The turning head of an outdoor patrol robot is closed by two plastic half shells, and their upright seam has to keep rain out. The shells' 3 mm walls face each other across a 1 mm gap. Seen along the screws, the wall forms an arch 146 mm wide outside, from 111.5 mm below the tilt axis to 51 mm above it, with outer corners of 34 mm radius; the bottom is open. Four M3 screws cross the gap 64.5 mm to each side, at 67 mm below and 7 mm above the axis, through bosses 9.6 mm wide. The shells come apart for service. One seal a robot, 60 a year.

Rain, sun and repeated opening point to EPDM, and a flat shape lets the laser cut it from sheet without a tool. The sheet is soft closed-cell EPDM sponge, 2 mm thick, so a 1 mm gap squeezes it by half. At about 0.1 MPa on the 1600 mm² of band and eyes that takes 160 N, or 40 N a screw. Solid rubber of 60 Shore A, 1.2 mm thick, would be squeezed by only 17% and still take about 1.5 MPa, or 2.4 kN: 600 N on each small screw in plastic, while 200 mm of seam over the top has no screw to hold it shut. It would push the shells apart there and could let rain in.

Only the gasket lies between the bosses, so nothing else stops the screws. They are turned in evenly, each two turns of 0.5 mm past first touch, which brings the 2 mm sponge to the 1 mm gap; thread lock keeps them there.

The band follows the wall and is 3 mm wide, so nothing shows outside or hangs into the drive. A band that narrow will not stay in place by itself while the second shell comes on. At each screw it therefore widens to an eye of 11 x 8 mm with a 3.4 mm hole, which lies between the bosses. The screws then hold the gasket, and their holes are sealed as well. The foot of the arch is left open, as the shells are.

CAD program (FreeCAD, mm):

```python
"""Shell gasket. An arch between the two half shells, with an eye for each screw; y is the height above the tilt axis."""

import math
import FreeCAD as App
import Part
from FreeCAD import Vector

PAN_SEAM_Z = 1400
TILT_Z = 1513
NECK_D = 146
NECK_WALL = 3
NECK_TOP = 1564
NECK_CORNER = 34
NECK_SCREW_X = 64.5
NECK_SCREW_ZS = (1446, 1520)
GASKET_T = 2  # soft closed-cell sponge, drawn free; the shells press it to 1
CLEAR = {3: 3.4, 4: 4.5, 5: 5.5, 6: 6.6, 8: 9}
SIDES = (1, -1)

low = PAN_SEAM_Z + 1.5 - TILT_Z


def block(inset):
    """A plate as wide as the neck less the inset, with its two top corners rounded."""
    half, top = NECK_D / 2 - inset, NECK_TOP - TILT_Z - inset
    plate = Part.makeBox(2 * half, top - low, GASKET_T, Vector(-half, low, -GASKET_T / 2))
    corners = [e for e in plate.Edges
               if abs(e.CenterOfMass.z) < 1e-6 and abs(e.CenterOfMass.y - top) < 1e-6]
    return plate.makeFillet(NECK_CORNER - inset, corners)


arch = block(0).cut(block(NECK_WALL))
eyes = [(side * NECK_SCREW_X, z - TILT_Z) for side in SIDES for z in NECK_SCREW_ZS]
pads = [Part.makeBox(11, 8, GASKET_T,
                     Vector(x + math.copysign(NECK_WALL / 2, x) - 11 / 2, y - 8 / 2, -GASKET_T / 2))
        for x, y in eyes]
holes = [Part.makeCylinder(CLEAR[3] / 2, GASKET_T + 2, Vector(x, y, -GASKET_T / 2 - 1))
         for x, y in eyes]
gasket = arch.multiFuse(pads).removeSplitter().cut(holes)

result = gasket
Part.show(result)
```
